- Job: cover the dust bin of a robot vacuum, hold the bin down, and open with one fingertip.
- Datum: robot's centre on the deck; x sideways, y to the rear, z up.
- Hinge bearings: 3.4 mm bore, x ±96.6 to ±100.8, axis at y −56, z 3.5. They are part of the fixed panel and open below; the panel is fitted over the lid's trunnions, and posts on the deck close them.
- Fixed panel ahead: its edge is at y −56.3, steps to −59.3 between x ±83.6 and ±96.4, and to −49.4 further out.
- Raised bead round the rest: inner radius 116.9, 3.5 high, open at the rear for x ±14. A finger dish lies there, y 113.5 to 136.
- Catch magnets, 6 mm across, flush with the deck at (±40, 100).
- Bin: flat top at z −2.4, pushed up by its seals with about 6 N, centred near y 13.
- Must fold forward by 174°, where it lands on the bumper's turret: 20 mm across, centred at y −135, top at z 11.
- Indoor dust; 100,000 a year.

The fold decides the hinge. I put its axis level with the lid's top face and 0.3 mm ahead of the front edge, so the edge swings up and back, away from the fixed panel. The knuckles are 5.6 mm thick and carry 3.2 mm trunnions, moulded in one with the lid.

It is injection moulded in ABS: a 3 mm plate of 116.5 mm radius, with a rim that stands 0.5 mm lower on the deck. Two ribs reach down to z −2.4 and press on the bin. Its 6 N acts 69 mm from the hinge and the magnets 156 mm away, so they must hold 6 × 69 / 156 = 2.7 N between them, less half the lid's own weight, which acts about midway. Each sits in a 6.1 mm pocket, 2 mm deep. A tab 24 mm wide reaches 4 mm past the rim, over the finger dish.

CAD program (build123d, mm):

```python
"""Lid. Here z is measured from the robot's flat underside, so the brief's deck lies at z 58.5."""

from functools import cache
from math import radians, tan
from build123d import *

DECK_Z = 58.5
WALL, SHELL, COVER, THIN, GAP = 3, 2.6, 2, 1.6, 0.3
DRAFT = 0.6
LID_R, LID_Z, LID_CORNER = 116.5, 62, (96, -48.5)
HINGE_Y, HINGE_Z, TRUNNION_D, TRUNNION_L, KNUCKLE_D, KNUCKLE_L = -56, LID_Z, 3.2, 4.5, 5.6, 12
MAGNET_AT = (40, 100)
BIN_Z = (12.8, 53)
LID_GAP = 1.5
BIN_TOP = BIN_Z[1] + LID_GAP + THIN
ADD = Mode.ADD
CUT = Mode.SUBTRACT
FAR = 170


def outline(*corners, r=0):
    """A closed sketch through corners (x, y) or (x, y, fillet radius)."""
    with BuildSketch() as sketch:
        Polygon(*[corner[:2] for corner in corners], align=None)
        for corner in corners:
            if radius := corner[2] if len(corner) > 2 else r:
                fillet(sketch.vertices().sort_by_distance(corner[:2])[0], radius)
    return sketch.sketch


def symmetric(*half):
    return outline(*half, *[(-corner[0], *corner[1:]) for corner in reversed(half)])


def rect(x0, x1, y0, y1, r=0):
    return outline((x0, y0), (x1, y0), (x1, y1), (x0, y1), r=r)


def pad(sketch, z0, z1, mode=ADD, draft=DRAFT, corner=0):
    """Extrudes a sketch that lies at z0; draft narrows it toward z1, where corner rounds its edges."""
    root = Plane((0, 0, z0), z_dir=(0, 0, z1 - z0))
    solids = [Solid.extrude(Pos(Z=z0) * face, (0, 0, z1 - z0)) for face in sketch.faces()]
    solids = [solid.draft(solid.faces().sort_by(Axis.Z)[1:-1], root, draft) if draft else solid for solid in solids]
    add([solid.fillet(corner, solid.faces().sort_by(Axis.Z, reverse=z1 < z0)[-1].edges()) if corner else solid for solid in solids], mode=mode)


def turned(*profile, mode=ADD):
    """Revolves a profile (radius, z) about z."""
    add(revolve(Plane.XZ * outline(*profile), Axis.Z, mode=Mode.PRIVATE), mode=mode)


def boss(d, z0, z1, mode=ADD, draft=DRAFT, corner=0):
    """A round boss or hole of diameter d at z0; draft narrows it toward z1, where corner rounds its edge."""
    turned((0, z0), (d / 2, z0), (d / 2 - abs(z1 - z0) * tan(radians(draft)), z1, corner), (0, z1), mode=mode)


def rod(d, z0, z1, mode=ADD):
    boss(d, z0, z1, mode, draft=0)


def bore(d, z0, z1):
    rod(d, z0, z1, CUT)


def twin(sketch):
    """A sketch and its mirror image on the right side."""
    return Sketch([*sketch.faces(), *sketch.mirror(Plane.YZ).faces()])


def twins(*points):
    """Each of these places, on the left and on the right."""
    return Locations(*[(side * point[0], *point[1:]) for point in points for side in (1, -1)])


@cache
def make_lid():
    """It folds right over onto the turret, so that no stop near the hinge is levered."""
    x, y = LID_CORNER
    with BuildPart() as part:
        turned((0, DECK_Z), (LID_R, DECK_Z), (LID_R - 0.1, LID_Z, 0.6), (0, LID_Z))
        boss(2 * (LID_R - SHELL), DECK_Z, LID_Z - WALL, CUT)
        pad(symmetric((x, HINGE_Y + GAP), (x, y), (FAR, y), (FAR, -FAR)), DECK_Z, LID_Z + 1, CUT, 0)
        pad(rect(-12, 12, LID_R - 2, LID_R + 4, 1.5), LID_Z - COVER, LID_Z - 0.7, draft=0)  # finger tab
        with twins((x - KNUCKLE_L / 2, HINGE_Y, HINGE_Z)):
            Cylinder(KNUCKLE_D / 2, KNUCKLE_L, rotation=(0, 90, 0))
        with twins((x + TRUNNION_L / 2, HINGE_Y, HINGE_Z)):
            Cylinder(TRUNNION_D / 2, TRUNNION_L, rotation=(0, 90, 0))
        pad(twin(rect(36, 37.4, -18, 44)), LID_Z - 1, BIN_TOP)  # ribs that hold the bin down
        with twins(MAGNET_AT):
            rod(8.6, DECK_Z, LID_Z - 1)
            bore(6.1, DECK_Z, DECK_Z + 2)
    return part.part


result = make_lid()
```
